At the foot of a folding repair stand, this piece guides two swinging legs beside the mast, a 48 mm tube. Take the level of the leg hinges as datum. Their axes cross the mast square to it, 128° to either side of forward. Each hinge is a 12 mm steel sleeve that passes through the tube's wall and this piece. A 24 mm nylon washer bears on it 29.5 mm from the mast's axis, and the leg lies outside that, from 32 to 57 mm.

The leg's tail sweeps a radius of 34.4 mm about the hinge and should be covered from behind. A rubber foot reaches up to 24 mm below the datum. Each hinge carries up to 550 N. The stand lives outdoors, and 20,000 are made a year.

Two angled faces, a tube seat and a cover in one piece suggest a moulding. I choose PA6-GF30 for its stiffness, and it cannot rust.

The body is a wedge, 46 mm tall, that starts at the foot's rim. It has one flat cheek for each leg. The draft is set so that the cheek is 29.5 mm out at the washer's upper edge. The cheeks back the sleeves between the tube and the legs, which shortens the sleeves' free length.

Behind, a nose stands 35.5 mm from each hinge, about 1 mm clear of the sweeping tail, and reaches out to cover the leg's width. It hangs on a neck where the cheeks meet. Between sharp corners, the neck would be only 2.9 mm thick near the top and 1.8 mm at the bottom. A kick of 200 N at the nose's edge, 21 mm off centre, would bend it to about 95 MPa before the corners add their share, and moist PA6-GF30 breaks at roughly 110 MPa. So the corner between each cheek and the nose has a 3 mm fillet. That makes the neck 5.3 mm thick near the top and 4.6 mm at the bottom, and the same kick bends it to about 22 MPa. The fillet still clears the tail, because it has almost run out where the leg begins, 32 mm from the mast's axis.

A solid wedge would sink and warp as it cools, so two pockets run through it behind the tube. The seat is 48.2 mm at its narrowest and opens 0.6° both ways from the mould's parting, near the top. The sleeve holes are drilled to 12.1 mm afterwards, because they lie across the mould's opening.

The model, in CadQuery:

```python
"""Base bracket. A wedge round the mast with a cheek for each leg, and a nose that covers their tails."""

from math import cos, radians, sin, sqrt, tan
import cadquery as cq

WALL, RIB = 4, 3.5  # of the nylon mouldings
CORE_DRAFT = 0.5
PLAY = 0.2
BORE_DRAFT = 0.6
NYLON_WASHER_D, NYLON_WASHER_T, END_PLAY = 24, 2.5, 0.5
LOWER_D = 48
FOOT_H = 32
SPREAD, HINGE_Z = 38, 56
LEG_W = 25
SLEEVE_HOLE = 12.1
CHEEK_N, BRACKET_FRONT, BRACKET_SEAM, NOSE_U = 29.5, 8, 18, 35.5
NECK_FILLET = 3  # in the corner between each cheek and the nose
LEG_OUT = CHEEK_N + NYLON_WASHER_T + LEG_W + END_PLAY
LEG_N = LEG_OUT - (LEG_W + END_PLAY) / 2


def slope(depth, angle=CORE_DRAFT):
    return depth * tan(radians(angle))


def drilled(at, way, d, length=100):
    return cq.Workplane(cq.Plane(origin=at, normal=way)).circle(d / 2).extrude(length / 2, both=True)


def on_leg(u, n, s=1):
    """Plan position of a point that is given along and square to one leg."""
    a = radians(SPREAD)
    return u * cos(a) - n * sin(a), s * (u * sin(a) + n * cos(a))


def both_sides(points):
    return [*points, *[(x, -y) for x, y in reversed(points) if abs(y) > 1e-6]]


machined = True

depth, outer_n, ring = HINGE_Z - FOOT_H + BRACKET_SEAM, LEG_N + LEG_W / 2, LOWER_D / 2 + WALL
ring_r = ring + slope(depth)  # at the seam
cheek = [
    on_leg(BRACKET_FRONT, sqrt(ring_r**2 - BRACKET_FRONT**2)),
    *[on_leg(u, CHEEK_N + slope(BRACKET_SEAM - NYLON_WASHER_D / 2)) for u in (BRACKET_FRONT, -NOSE_U)],
]
nose = [on_leg(-NOSE_U, outer_n), on_leg(-NOSE_U - WALL, outer_n)]

# the outside tapers both ways from the seam
outline = (
    cq.Workplane("XY", origin=(0, 0, BRACKET_SEAM))
    .polyline(both_sides(cheek + nose))
    .threePointArc((ring_r, 0), cheek[0])
    .wire()
)
plan = cq.Face.makeFromWires(outline.val())
neck = sorted(plan.Vertices(), key=lambda v: abs(v.Y))[:2]  # the two corners nearest the middle
seam = plan.fillet2D(NECK_FILLET, neck).outerWire()
top, foot = [seam.offset2D(-slope(abs(z)), "intersection")[0].translate(cq.Vector(0, 0, z)) for z in (WALL, -depth)]
bracket = cq.Workplane(obj=cq.Solid.makeLoft([seam, top])).union(cq.Workplane(obj=cq.Solid.makeLoft([seam, foot])))

# core pockets
inner, back, tip = CHEEK_N - RIB, nose[1][0] + RIB - 1, -(NOSE_U + RIB) / cos(radians(SPREAD))
wedge_pocket = both_sides([on_leg(0, LOWER_D / 2 - 1), on_leg(-14, inner), (-inner / sin(radians(SPREAD)), 0)])
nose_pocket = both_sides([(tip, 0), (back, (tip - back) / tan(radians(SPREAD)))])
pockets = (
    cq.Sketch()
    .polygon([*wedge_pocket, wedge_pocket[0]])
    .polygon([*nose_pocket, nose_pocket[0]])
    .vertices()
    .fillet(1)
)
lower_core = cq.Workplane("XY").placeSketch(pockets).extrude(depth, taper=CORE_DRAFT)
upper_core = cq.Workplane("XY").placeSketch(pockets).extrude(WALL, taper=CORE_DRAFT)
bracket = bracket.cut(lower_core.translate((0, 0, BRACKET_SEAM - depth)))
bracket = bracket.cut(upper_core.rotate((0, 0, 0), (1, 0, 0), 180).translate((0, 0, BRACKET_SEAM + WALL)))

# mast bore, narrowest at the seam
bore_r = (LOWER_D + PLAY) / 2
bore = (
    cq.Workplane("XZ")
    .polyline([
        (0, BRACKET_SEAM - depth),
        (bore_r + slope(depth, BORE_DRAFT), BRACKET_SEAM - depth),
        (bore_r, BRACKET_SEAM),
        (bore_r + slope(WALL, BORE_DRAFT), BRACKET_SEAM + WALL),
        (0, BRACKET_SEAM + WALL),
    ])
    .close()
    .revolve(360, (0, 0, 0), (0, 1, 0))
)
bracket = bracket.cut(bore)

for s in (-1, 1) if machined else ():
    bracket = bracket.cut(drilled((*on_leg(0, ring, s), 0), (*on_leg(0, 1, s), 0), SLEEVE_HOLE, 16))

result = bracket
```
